Design the hollow bend that carries a robot's forearm from its elbow joint. Datum: the centre of the joint-side mouth, z out of the mouth towards the joint, x towards the forearm.

- Joint side: a spigot 80 across enters 9 deep. Eight radial M3 screws sit 4.8 behind the face, the first 22.5° from x. A 3 mm dowel stands at radius 36.5 on x.
- Forearm side: the mouth's centre is at x = 57, z = -65, facing +x. Its spigot is 60 across and 9 deep, with six M3 screws 4.8 behind the face, the first 30° from -z, and a dowel at radius 26.5 towards -z.

Both spigots carry O-rings. An elastic band 8.3 wide covers each ring of screw heads. The joint gives 60 N m at peak. Cables with plugs 11.5 across are drawn through. It will be splashed with milk and wiped daily. We need 400 a year.

A hollow quarter bend that also tapers can't be bent from tube, and a cutter can't reach round its inside. At 400 a year a sand casting in A356 with one core suits it, machined only at the two mouths and painted.

The outside eases from 88 mm at the joint to 68 mm at the forearm, round a 47 mm centreline bend with a short straight at each end. The wall is 5 mm. Behind each bore the core narrows to a ledge, which stops the spigot and holds the dowel hole; the smaller ledge still leaves 46 mm for the plugs.

The bores are H7, 9 deep, with a lead-in for the O-rings. Outside each, a seat 8.5 wide takes the band, and the screw holes are countersunk below it. The forearm mouth is the weakest section: 60 N m gives about 7 N/mm² there, screw holes allowed for. Stiffness and casting set the wall, not strength.

CAD program (FreeCAD, mm):

```python
"""Elbow."""

import math
import FreeCAD as App
import Part
from FreeCAD import Vector

ELBOW_OFFSET = 119
WALL = 4.5
NECK_STEP = 0.5
BAND_STEP = 1
SPIGOT = 9
LEAD_IN = 0.5
MOUTH_LEDGE = 7
BAND_WIDTH = 8.5
SEAM_SCREW_SINK = 0.2
DOWEL_INSET = 3.5
DOWEL_OUT = 3
SEAM_SCREW_AT = -4.8
ELBOW_BEND = 47
ELBOW_REACH = 57
SEAM_SINK = 2.24 * 3 + 2 * SEAM_SCREW_SINK  # countersink of ISO 10642 M3


class Size:
    """One size of joint. Its z runs from the output seam to the cap, its x along the branch."""

    def __init__(self, gear, screws):
        self.gear = gear  # outside radius of the reducer, and radius of every spigot
        self.screws = screws  # in each seam
        self.barrel = gear + WALL
        self.neck = self.barrel - NECK_STEP
        self.band_seat = self.barrel - BAND_STEP


MEDIUM = Size(40, 8)
MEDIUM_AXIS = 54  # height of the branch
SLIM = Size(30, 6)  # the seam between elbow and forearm
ELBOW_DROP = ELBOW_OFFSET - MEDIUM_AXIS


def polar(radius, angle):
    return radius * math.cos(math.radians(angle)), radius * math.sin(math.radians(angle))


def angles(count, start=0):
    return [start + 360 * k / count for k in range(count)]


def ring(inner, outer, foot, top):
    base = Vector(0, 0, foot)
    return Part.makeCylinder(outer, top - foot, base).cut(Part.makeCylinder(inner, top - foot, base))


def drill(at, along, d, depth, sink=0):
    """A drilled hole: d across to depth, with a countersink at its mouth or a drill point at its end."""
    r = d / 2
    if sink:
        deep = sink / 2 - r
        mouth = Part.makeCone(sink / 2 + 0.01, r, deep + 0.01, at - along * 0.01, along)
        return mouth.fuse(Part.makeCylinder(r, depth - deep, at + along * deep, along))
    shank = Part.makeCylinder(r, depth + 0.01, at - along * 0.01, along)
    return shank.fuse(Part.makeCone(r, 0, 0.6 * r, at + along * depth, along))


def radial(radius, angle, z):
    """Mouth and direction of a hole that points at the z axis."""
    return Vector(*polar(radius, angle), z), Vector(*polar(-1, angle), 0)


def seam_angles(s):
    return angles(s.screws, 180 / s.screws)


def mouth_room(s):
    """What is machined from a mouth whose face is z = 0: bore, lead-in and band seat."""
    return [Part.makeCylinder(s.gear, SPIGOT, Vector(0, 0, -SPIGOT)),
            Part.makeCone(s.gear, s.gear + LEAD_IN, LEAD_IN, Vector(0, 0, -LEAD_IN)),
            ring(s.band_seat, s.barrel + 1, -BAND_WIDTH, 0)]


def mouth_holes(s):
    screws = [drill(*radial(s.band_seat, a, SEAM_SCREW_AT), 3.4, WALL, sink=SEAM_SINK) for a in seam_angles(s)]
    return [*screws, drill(Vector(s.gear - DOWEL_INSET, 0, -SPIGOT), Vector(0, 0, -1), 3.2, DOWEL_OUT + 0.5)]


def cut_mouth(shape, s, frame):
    for tool in mouth_room(s) + mouth_holes(s):
        shape = shape.cut(tool.transformed(frame.toMatrix()))
    return shape


ELBOW_FRAME = App.Placement(Vector(ELBOW_REACH, 0, -ELBOW_DROP), App.Rotation(Vector(0, 1, 0), 90))


def elbow_body(first, last, stock=0):
    """A quarter bend that tapers from radius first to last, with a straight end on each side."""
    start = ELBOW_BEND - ELBOW_DROP
    sections = []
    for k in range(7):
        turn, ease = 15 * k, (1 - math.cos(math.pi * k / 6)) / 2
        x, z = polar(ELBOW_BEND, turn)
        section = Part.Wire(Part.makeCircle(first + (last - first) * ease))
        section.Placement = App.Placement(Vector(ELBOW_BEND - x, 0, start - z),
                                          App.Rotation(Vector(0, 1, 0), 180 - turn))
        sections.append(section)
    bend = Part.makeLoft(sections, True, False, False, 8)
    upper = max(bend.Faces, key=lambda f: f.CenterOfMass.z)
    outer = max(bend.Faces, key=lambda f: f.CenterOfMass.x)
    return bend.multiFuse([upper.extrude(Vector(0, 0, stock - start)),
                           outer.extrude(Vector(ELBOW_REACH - ELBOW_BEND + stock, 0, 0))]).removeSplitter()


def elbow_room():
    """The cored room; it narrows to a ledge behind each mouth."""
    room = elbow_body(MEDIUM.neck - 5, SLIM.neck - 5, 1)
    for s, frame in ((MEDIUM, App.Placement()), (SLIM, ELBOW_FRAME)):
        ledge = ring(s.gear - MOUTH_LEDGE, s.barrel, -SPIGOT - 7, 2)
        room = room.cut(ledge.transformed(frame.toMatrix()))
    return room


elbow = elbow_body(MEDIUM.neck, SLIM.neck).cut(elbow_room())
elbow = cut_mouth(elbow, MEDIUM, App.Placement())
elbow = cut_mouth(elbow, SLIM, ELBOW_FRAME)

result = elbow.removeSplitter()
Part.show(result)
```
